- Joins a tool plate to a ball nut and two guide blocks through a slot; 1,500 a year.
- Datum: midway between the blocks; h from the rail's underside; mm.
- Blocks: tops h 14, M3 at x ±14, y ±15.5; grease ports x 0, y ±3.5.
- Nut axis h 27: flange seats at y −27, body 22 x 22, four M3 on a 29 circle, 30° from horizontal; screw 12.
- Slot 18 wide, h 39.5 to 42; 38.2 wide room below.
- Tool face h 54: M4 at 42 x 30; 3 mm dowels x 21, y ±9.5.
- Strip, 23 wide, falls at 16° from h 49.8 to h 42. Its guide, 23 x 25, sits on h 47 with 2.8 mm pegs at y ±8.
- Strip cover: on h 48.5, M2.5 at x ±14.3.
- Flag, 12 wide: under M3 at x −21, head below the tool face.
- Grease nipple 5 x 5, from the side.
- Loads: 300 N down, 340 N along.

Everything passes through an 18 mm slot, so the section is a housing below, a neck and two pads above. That section is constant, which suits an extrusion in 6063-T6. It is milled in five set-ups and anodised with its seats masked.

The neck is 16 wide, 1 mm clear each side. The payload bends the 4 mm deck beside it: 150 N x 13 mm over a 26 x 4 mm section gives 28 MPa, low for this alloy.

The nut's bore is 22.4 mm, so the nut can settle 0.2 mm any way before it is tightened. The bore is 33 deep, leaving 11 mm behind the nut as a grease room. A cross-drilling brings grease from the nipple, and two 3 mm holes lead it down to the ports.

Beyond y ±13 the deck is cut down to h 44.2 so that the falling strip clears it. A notch 12.4 wide and 2.5 deep keys the flag and hides its screw.

The model, in CadQuery:

```python
"""Carriage."""

from math import cos, radians, sin, tan
import cadquery as cq

AXIS = 27  # height of the ball screw
GUIDE_H = 14
GUIDE_HOLES = (28, 31)
DOWEL = 3
NUT_D = 22
NUT_PCD = 29
CAR_W, CAR_L, CAR_TOP, PAD_W, WING_H = 50, 44, 54, 8, 43
CORE_W, CORE_TOP, NOSE_L, NOSE_TOP, NECK_W, PASSAGE = 36, 38.8, 5, 40, 16, 13  # the nut housing, longer at the flange
NUT_FLOAT, NUT_ROOM = 0.2, 33  # the nut finds its place on the screw; the room behind it holds grease
NOSE_Y = CAR_L / 2 + NOSE_L
BED_W, BED_H, LEDGE_H = 24, 47, 48.5  # the strip's channel
RELIEF_W, RELIEF_Y, RELIEF_H, RELIEF_R = 33, 13, 44.2, 4.5  # its ends are cut away under the strip
CAR_SEAT_H = 36  # counterbores for the screws into the guide blocks
NIPPLE_D, NIPPLE_L, NIPPLE_H = 5, 5, 46.5
GREASE_Y, GREASE_H, GREASE_D, RISER_D, RISER_TOP = 3.5, 45.2, 2, 3, 45.6
GROOVE_H, GROOVE_W, GROOVE_DEPTH = 47.7, 1.7, 1.5
KEY_W, KEY_H = 12.4, 51.5  # notch for the flag in either pad
PAD_X = (CAR_W - PAD_W) / 2
PAD_PITCH, PAD_DOWEL_PITCH, PAD_DOWEL_DEPTH = 30, 19, 6
HOOD_SCREW_X = 14.3
PEG_D = 3
PEG_L = 3
PEG_PITCH = 16
PITCH = {2.5: 0.45, 3: 0.5, 4: 0.7, 5: 0.8}
CLEAR = {2.5: 2.9, 3: 3.4, 4: 4.5}
SINK_D = {3: 5.8, 4: 7.5}  # counterbores
DRILL_POINT = 140
UP = (0, 0, 1)
DOWN = (0, 0, -1)
FORE = (0, -1, 0)
RIGHT = (1, 0, 0)
ABOVE = (True, True, False)


class Holes:
    """Like holes in one face: thread or bore, its depth, the way the face looks, and their mouths."""

    def __init__(self, d, depth, face, spots):
        self.d = d
        self.depth = depth
        self.face = face
        self.spots = spots


def both(v):
    return (-v, v)


NUT_SPOTS = [(x, h) for x in both(NUT_PCD / 2 * cos(radians(30))) for h in both(NUT_PCD / 2 * sin(radians(30)))]
GUIDE_SPOTS = [(x, y) for x in both(GUIDE_HOLES[0] / 2) for y in both(GUIDE_HOLES[1] / 2)]
NUT_TAPS = Holes(3, 6.5, FORE, [(x, -NOSE_Y, AXIS + h) for x, h in NUT_SPOTS])
NIPPLE_SEAT = Holes(NIPPLE_D - 0.03, NIPPLE_L + 0.5, RIGHT, [(CAR_W / 2, GREASE_Y, NIPPLE_H)])
PAD_TAPS = Holes(4, 7, UP, [(x, y, CAR_TOP) for x in both(PAD_X) for y in both(PAD_PITCH / 2)])
PAD_DOWELS = Holes(DOWEL, PAD_DOWEL_DEPTH, UP, [(PAD_X, y, CAR_TOP) for y in both(PAD_DOWEL_PITCH / 2)])
FLAG_TAP = Holes(3, 5.5, UP, [(-PAD_X, 0, KEY_H)])
HOOD_TAPS = Holes(2.5, LEDGE_H - WING_H + 1, UP, [(x, 0, LEDGE_H) for x in both(HOOD_SCREW_X)])
PEG_HOLES = Holes(PEG_D, PEG_L + 0.5, UP, [(0, y, BED_H) for y in both(PEG_PITCH / 2)])


def point_length(d):
    return d / 2 / tan(radians(DRILL_POINT / 2))


def pilot(holes, reamed=False):
    """Diameter and full depth of the drill that goes before the tap or reamer."""
    return (round(holes.d - 0.2, 1), holes.depth + 0.6) if reamed else (holes.d - PITCH[holes.d], holes.depth + 2 * PITCH[holes.d])


def cut_drilled(body, spots, face, d, depth):
    inward = cq.Vector(*face) * -1
    for spot in spots:
        mouth = cq.Vector(*spot)
        body = body.cut(cq.Solid.makeCylinder(d / 2, depth, mouth, inward))
        body = body.cut(cq.Solid.makeCone(d / 2, 0, point_length(d), mouth + inward * depth, inward))
    return body


def cut_holes(body, *groups, reamed=False):
    """Tapped or reamed holes, each with its drilled end."""
    for holes in groups:
        for spot in holes.spots:
            body = body.cut(cq.Workplane(cq.Plane(spot, normal=holes.face)).circle(holes.d / 2).extrude(-holes.depth))
        body = cut_drilled(body, holes.spots, holes.face, *pilot(holes, reamed))
    return body


def rounded(corners):
    """The face inside corners (u, v, radius)."""
    points = [c[:2] for c in corners]
    face = cq.Sketch().polygon(points + points[:1])
    for u, v, r in corners:
        if r:
            face = face.reset().vertices(cq.selectors.NearestToPointSelector((u, v, 0))).fillet(r)
    return face.reset()


def mirrored(half):
    return half + [(-u, v, r) for u, v, r in half[::-1]]


def carriage_section():
    """The carriage's extrusion."""
    core, neck, out, pad, bed = CORE_W / 2, NECK_W / 2, CAR_W / 2, CAR_W / 2 - PAD_W, BED_W / 2
    lower = [(core, GUIDE_H, 0), (core, CORE_TOP, 1), (neck, CORE_TOP, 0.5), (neck, WING_H, 0.5), (out, WING_H, 0.4)]
    return rounded(mirrored(lower + [(out, CAR_TOP, 0), (pad, CAR_TOP, 0), (pad, LEDGE_H, 0.2), (bed, LEDGE_H, 0.4), (bed, BED_H, 0.4)]))


carriage = (
    cq.Workplane("XZ", origin=(0, -NOSE_Y, 0))
    .placeSketch(carriage_section())
    .extrude(-(NOSE_L + CAR_L))
    .cut(cq.Workplane(origin=(0, -NOSE_Y, NOSE_TOP)).box(CAR_W, 2 * NOSE_L, CAR_TOP, centered=ABOVE))
    .copyWorkplane(cq.Workplane("XZ", origin=(0, -NOSE_Y, AXIS)))
    .cboreHole(PASSAGE, NUT_D + 2 * NUT_FLOAT, NUT_ROOM)
    .cut(cq.Workplane(origin=(0, 0, KEY_H)).box(CAR_W, KEY_W, CAR_TOP, centered=ABOVE))
)
grooves = (
    cq.Workplane(origin=(0, 0, GROOVE_H))
    .pushPoints([(0, y) for y in both(CAR_L / 2)])
    .box(CAR_W, 2 * GROOVE_DEPTH, GROOVE_W, centered=ABOVE)
)
reliefs = (
    cq.Workplane(origin=(0, 0, RELIEF_H))
    .pushPoints([(0, y) for y in both(RELIEF_Y + CAR_L / 2)])
    .rect(RELIEF_W, CAR_L)
    .extrude(CAR_TOP)
    .edges("|Z")
    .fillet(RELIEF_R)
)
carriage = (
    carriage.cut(grooves)
    .cut(reliefs)
    .copyWorkplane(cq.Workplane(origin=(0, 0, CAR_TOP)))
    .pushPoints(GUIDE_SPOTS)
    .cboreHole(CLEAR[3], SINK_D[3], CAR_TOP - CAR_SEAT_H)
)
carriage = cut_holes(carriage, NUT_TAPS, PAD_TAPS, FLAG_TAP, HOOD_TAPS)
carriage = cut_holes(carriage, PAD_DOWELS, PEG_HOLES, reamed=True)
for d, depth in ((NIPPLE_SEAT.d, NIPPLE_SEAT.depth), pilot(NIPPLE_SEAT, reamed=True)):
    carriage = carriage.cut(cq.Workplane("YZ", origin=NIPPLE_SEAT.spots[0]).circle(d / 2).extrude(-depth))
carriage = cut_drilled(carriage, [(CAR_W / 2, GREASE_Y, GREASE_H)], RIGHT, GREASE_D, CAR_W / 2)
carriage = cut_drilled(carriage, [(0, GREASE_Y, GUIDE_H)], DOWN, RISER_D, RISER_TOP - GUIDE_H)
carriage = cut_drilled(carriage, [(0, -GREASE_Y, GUIDE_H)], DOWN, RISER_D, AXIS - GUIDE_H)

result = carriage
```
